Saline gets spilled on a cart's table and runs over its end. Behind that end lies a 0.8 mm upright gap that leads down to mains wiring, and it has to be closed.

Heights count from the underside of the table top. On one side of the gap is the plastic top's end face, 314 mm wide and 14 mm high. On the other is a milled aluminium face, wider than the top. It is flat up to 6.5 mm and then bevels away to its upper edge at 8 mm.

The two faces do not move against each other in use. The top is lifted off for service and goes back on, so the seal should stay with it. Six countersunk M4 screws in 4.5 mm holes hold the top down. Disinfectant reaches the gap too. One per cart, 100 a year.

A still, straight gap with two flat faces needs only a strip, cut from 1 mm sponge rubber sheet. In the 0.8 mm gap it is squeezed by a fifth. That keeps it pressed on both faces, but solid rubber would push too hard. At a modulus of about 3.5 MPa a fifth gives 0.7 MPa, and over 312 x 6.5 mm that is 1.4 kN or more. The screws' countersunk heads centre the top, but a hand can't push it home against that, and each of the six heads then has to hold 230 N or more sideways. The plastic creeps under them and the slim screws bend, so the 0.2 mm of squeeze can be lost, and the gap opens. So the sheet is soft closed-cell NBR sponge: at about 0.03 MPa it pushes with only some 60 N, or 10 N on each screw, and its closed cells don't soak up saline.

It is 6.5 mm high, the full flat height of the aluminium face. Any higher and the upper edge would stand free over the bevel and hold liquid. Its length is 312 mm, 1 mm short of the top at each side, so no end shows.

The strip is glued to the end of the plastic top. It lifts off with the top and finds its place again when the top goes back. NBR stands up to saline and to wiping. There are no holes or lips, so a simple cutting die makes it in one stroke.

The model, in CadQuery:

```python
"""Table seal. It is drawn lying flat: Y is the height over the underside of the table top, and Z runs through the strip's thickness."""

import cadquery as cq

BRACKET_H = 137
BRACKET_EDGE = 1.5
TABLE_H = 129
TABLE_HALF = 157
TOP_SEAL = (2 * TABLE_HALF - 2, BRACKET_H - BRACKET_EDGE - TABLE_H)  # a strip of soft closed-cell NBR sponge between top and bracket keeps spilt saline out
TOP_SEAL_T = 1

result = cq.Workplane("XY").box(*TOP_SEAL, TOP_SEAL_T, centered=(True, False, False))
```
